A hand-fitted cap closes a 25 g sample cartridge while a 10 mm plunger rod slides through its middle, and this is the cap's main piece. From below it takes the cartridge, under 31 mm across with two opposite ears, rounded at their corners by 3.2 mm or more, that are under 14 mm wide, under 38.8 mm over both and under 3.5 mm thick, which turn a quarter to a stop; across its top a latch plate, 19 mm wide and 2 mm thick, slides 5 mm under a lid with M4 screws 14.5 mm to either side of the axis, sends a leg down to one ear, 16 mm from the axis, and is pushed out by a spring 4.8 mm across and 18 mm long. At the relief pressure of 24 bar the 26.7 mm bore parts plunger and cartridge with 2.4 x 560 = 1,340 N, which passes from the ears to the lid; solvents wet the outside, and we need 1,000 a year.

Nearly everything here is round, so I turn it from 6061-T6 bar, 54 mm across and 24 mm high, and mill the latch's slots afterwards. Aluminium keeps a hand-held cap light, and it is anodised. A smooth outside would slip in fingers wet with solvent, so it gets a diamond knurl of 1 mm pitch on the lathe, before it is milled and anodised; the model draws only the cylinder over its crests. The outside is turned down first, so that the knurl ends at 54 mm over its crests: the latch's push end stops against it, and a higher knurl would cut its 5 mm short.

The ears enter by a way 14 x 38.8 mm and turn in a groove of 40 mm diameter, 3.5 mm high. The 4.5 mm ledge below carries them: 670 N an ear over 14 x 4.5 mm is 11 N/mm² in shear. An M3 set screw from below crosses the groove and stops the ear after a quarter turn.

The latch's slot is 2.3 mm deep, so the 2 mm plate slides freely under the lid. A pocket lets its leg down to the groove and move its 5 mm, with 3 mm of wall left outside, 2.5 mm under the knurl's grooves. The spring's hole is 13 mm deep, which leaves 5 mm of the spring outside, just the latch's travel. The rod runs in a 10.2 mm bore.

The model, in CadQuery:

```python
"""Cap body."""

from math import radians, tan
import cadquery as cq

PITCH = {3: 0.5, 4: 0.7, 5: 0.8, 6: 1, 6.35: 0.907, 8: 1.25, 10: 1, 12: 1, 14: 1, 16: 1.5, 20: 1, 30: 1.5}
CAP_D = 54  # over the crests of a diamond knurl, 1 mm pitch, which isn't drawn
CAP_H = 24
CAP_RECESS, EAR_GROOVE, EAR_W = (31, 10), (40, 4.5, 8), 14
STEM_D = 10
LATCH_T = 2
LATCH_W = 19
LATCH_LEG = 16
LATCH_PUSH = 5
LATCH_SPRING_Z = 15
LATCH_SPRING_L = 18

EAR_STOP = (-16.3, -EAR_W / 2 - 1.6)
LID_SCREWS = [(0, y, CAP_H) for y in (-14.5, 14.5)]


def tap(d, depth):
    """A blind thread over its pilot hole."""
    pilot = (d - PITCH[d]) / 2
    bottom = depth + 3 * PITCH[d]
    return (
        cq.Workplane("XZ")
        .polyline([
            (0, 0),
            (d / 2, 0),
            (d / 2, -depth),
            (pilot, -depth),
            (pilot, -bottom),
            (0, -bottom - pilot / tan(radians(70))),
        ])
        .close()
        .revolve(360, (0, 0, 0), (0, 1, 0))
    )


body = cq.Workplane("XY").circle(CAP_D / 2).extrude(CAP_H).faces("<Z").edges().chamfer(1)

# stem bore, recess and ear groove
body = body.cut(cq.Workplane("XY").circle((STEM_D + 0.2) / 2).extrude(CAP_H))
body = body.cut(cq.Workplane("XY").circle(CAP_RECESS[0] / 2).extrude(CAP_RECESS[1]))
body = body.cut(
    cq.Workplane("XY", origin=(0, 0, EAR_GROOVE[1]))
    .circle(EAR_GROOVE[0] / 2)
    .extrude(EAR_GROOVE[2] - EAR_GROOVE[1])
)
body = body.cut(
    cq.Workplane("XY")
    .rect(EAR_W, EAR_GROOVE[0] - 1.2)
    .extrude(EAR_GROOVE[2])
    .edges("|Z")
    .fillet(3.2)
)

# latch slot, flat and leg pocket
half = LATCH_W / 2 + 0.3
body = body.cut(
    cq.Workplane("XY", origin=(-CAP_D, 0, CAP_H - LATCH_T - 0.3))
    .box(CAP_D + LATCH_LEG, 2 * half, LATCH_T + 0.3, centered=(False, True, False))
)
body = body.cut(
    cq.Workplane("XY", origin=(-CAP_D, 0, CAP_H - 4.5))
    .box(CAP_D / 2 + 2.5, 2 * CAP_D, 4.5, centered=(False, True, False))
)
body = body.cut(
    cq.Workplane("XY", origin=(LATCH_LEG - 5, 0, EAR_GROOVE[1]))
    .box(LATCH_PUSH + 6, 2 * (half + 2.4), CAP_H - EAR_GROOVE[1], centered=(False, True, False))
    .edges("|Z")
    .fillet(3.2)
)

# latch spring, ear stop and lid screws
body = body.cut(
    cq.Workplane("YZ", origin=(-CAP_D / 2, 0, LATCH_SPRING_Z))
    .circle(5.2 / 2)
    .extrude(LATCH_SPRING_L - LATCH_PUSH)
)
body = body.cut(cq.Workplane("XY").center(*EAR_STOP).circle(3 / 2).extrude(EAR_GROOVE[1]))
for place in LID_SCREWS:
    body = body.cut(tap(4, 7.5).translate(place))

result = body
```
